This small part closes the top of a suspension stand. The stand has two upright steel cheeks, 47.5 mm apart face to face, each ending in a horn 44 mm long and 13 mm high. Your part spans the gap between the horns.

Take the middle of its underside as datum. A rubber buffer, 25 mm across with an M6 thread in its plate, hangs there on a screw from above. Round the buffer, a coil spring of 34 mm outside diameter presses up against the same face with 100 N.

When a wheel hits its upper stop, the buffer pushes up with 1,000 N. Floor water can splash it. There are two in each robot, so 4,000 a year.

A flat rectangle does the whole job: 47.5 mm to fill the gap and 36 mm the other way, so the 34 mm spring has a full seat. That leaves 4 mm of each horn free all round for the weld fillets.

At the stop, 1,000 N in the middle of a 47.5 mm span gives at most 11.9 N m. The weakest section runs through the screw hole, where 29.4 mm of width remains. With 5 mm of thickness that makes about 97 MPa, well inside mild steel.

S235 welds readily to the cheeks. The piece is laser cut with its one 6.6 mm hole and needs no bend or thread, because the buffer brings its own. Zinc follows after welding, so that the seams are covered too.

The model, in build123d:

```python
"""Stand bridge."""

from build123d import *

CORNERS = ((1, -1), (-1, -1), (-1, 1), (1, 1))


def four(x, y):
    return [(i * x, j * y) for i, j in CORNERS]


CLEAR = {2.9: 3.4, 3: 3.4, 3.5: 4, 4: 4.5, 5: 5.5, 6: 6.6}  # clearance holes
CHEEK_GAP = 47.5
BRIDGE = (36, 5)


def polygon(points, rounds=()):
    """rounds: (number of the corner, radius)."""
    with BuildSketch() as outline:
        Polygon(*points, align=None)
        for k, r in rounds:
            fillet(outline.vertices().sort_by_distance((*points[k], 0))[0], r)
    return outline.sketch


outline = polygon(four(CHEEK_GAP / 2, BRIDGE[0] / 2)[::-1])
t = BRIDGE[1]
holes = [([(0, 0)], CLEAR[6])]

with BuildPart() as part:
    with BuildSketch():
        add(outline)
        for points, d in holes:
            with Locations(*points):
                Circle(d / 2, mode=Mode.SUBTRACT)
    extrude(amount=t)

result = part.part
```
